Please design the first reduction gear of a toy car's wheel drive. It runs loose on a steel pin of 1 mm. Heights count from the lower face of the motor's pinion.

That pinion has 9 teeth, module 0.3, 20 degrees, profile shift +0.45, and is 1.8 long. Its axis is 5.4 from the pin. The gear passes the drive on to a 27-tooth wheel of the same module, shift -0.45, which lies between heights 1.95 and 3.65, also 5.4 away. Both mates are acetal. Each mesh is to reduce by three.

The floor lies at -0.2 and the cover's stop at 3.9; 4.35 is free round the pin at the wheel's level. The motor gives 0.18 mN·m at its limit and turns at up to 16,000 rpm. Greased, indoors. Two per car, 400,000 a year.

A ratio of three at 5.4 fixes 27 teeth on the wheel and 9 on the small pinion, moulded as one piece. Because both mates are acetal, this gear is PA6: unlike plastics wear less on each other.

The forces are small. The wheel takes 0.18/1.35 = 0.13 N and the pinion three times that, so a face of 1.7 is ample. The pinion runs on to height 3.75, 0.1 past its mate.

Nine teeth would be undercut, so they are shifted out by 0.45 and the wheel's are shifted in by as much, which keeps the centre distance. The shift also leaves 0.58 between bore and tooth root. The teeth are thinned for a backlash of 0.06 in each mesh, and the bore has 0.05 of play on the pin. Both rows of teeth lie in one mould half, so they stay true to each other.

CAD program (FreeCAD, mm):

```python
"""First gear. The lower face of the motor's pinion, height 0, lies at z = 7.2."""

import math

import FreeCAD as App
import Part
from FreeCAD import Vector

MODULE, SHIFT, BACKLASH = 0.3, 0.45, 0.06
PINION_TEETH = 9
WHEEL_TEETH = 27
LAYERS, FACE = (7.2, 9.15, 11.25), 1.7
PIN_D = 1
SHAFT_D = 2
RUN = 0.05
PRESS = 0.06


def rod(x, y, z0, z1, d):
    return Part.makeCylinder(d / 2, abs(z1 - z0), Vector(x, y, min(z0, z1)))


def shaft_seat(mouth, end, d=SHAFT_D - PRESS):
    """A bore on the axis with its lead-in."""
    lead = Part.makeCone(d / 2 + 0.25, d / 2, 0.3, Vector(0, 0, mouth), Vector(0, 0, end - mouth))
    return rod(0, 0, mouth, end, d).fuse(lead)


def teeth(count, shift, z):
    """An involute spur wheel of 20 degrees, with a tooth on +X. Pinions have their tips cut back."""
    pitch, angle = MODULE * count / 2, math.radians(20)
    base, root, tip = pitch * math.cos(angle), pitch + MODULE * (shift - 1.25), pitch + MODULE * (shift + (0.85 if shift > 0 else 1))
    thick = MODULE * (math.pi / 2 + 2 * shift * math.tan(angle)) - BACKLASH / 2

    def flank(r, side, k):
        roll = math.acos(min(base / r, 1))
        half = thick / (2 * pitch) + math.tan(angle) - angle - math.tan(roll) + roll
        turn = side * half + k * math.tau / count
        return Vector(r * math.cos(turn), r * math.sin(turn), z)

    low = max(base, root)
    edges = []
    for k in range(count):
        for side in (-1, 1):
            edges.append(Part.Arc(*(flank(r, side, k) for r in (low, (low + tip) / 2, tip))).toShape())
            if low > root:
                edges.append(Part.makeLine(flank(root, side, k), flank(low, side, k)))
        edges += [Part.makeLine(flank(tip, -1, k), flank(tip, 1, k)), Part.makeLine(flank(root, 1, k), flank(root, -1, k + 1))]
    return Part.Face(Part.Wire(Part.sortEdges(edges)[0]))


layer = 0
pinion_teeth = PINION_TEETH

z, top = LAYERS[layer], LAYERS[layer + 1] + FACE + 0.1
gear = teeth(WHEEL_TEETH, -SHIFT, z).extrude(Vector(0, 0, FACE))
gear = gear.fuse(teeth(pinion_teeth, SHIFT, z + FACE).extrude(Vector(0, 0, top - z - FACE)))
gear = gear.cut(shaft_seat(z, top, PIN_D + RUN)).removeSplitter()

result = gear
Part.show(result)
```
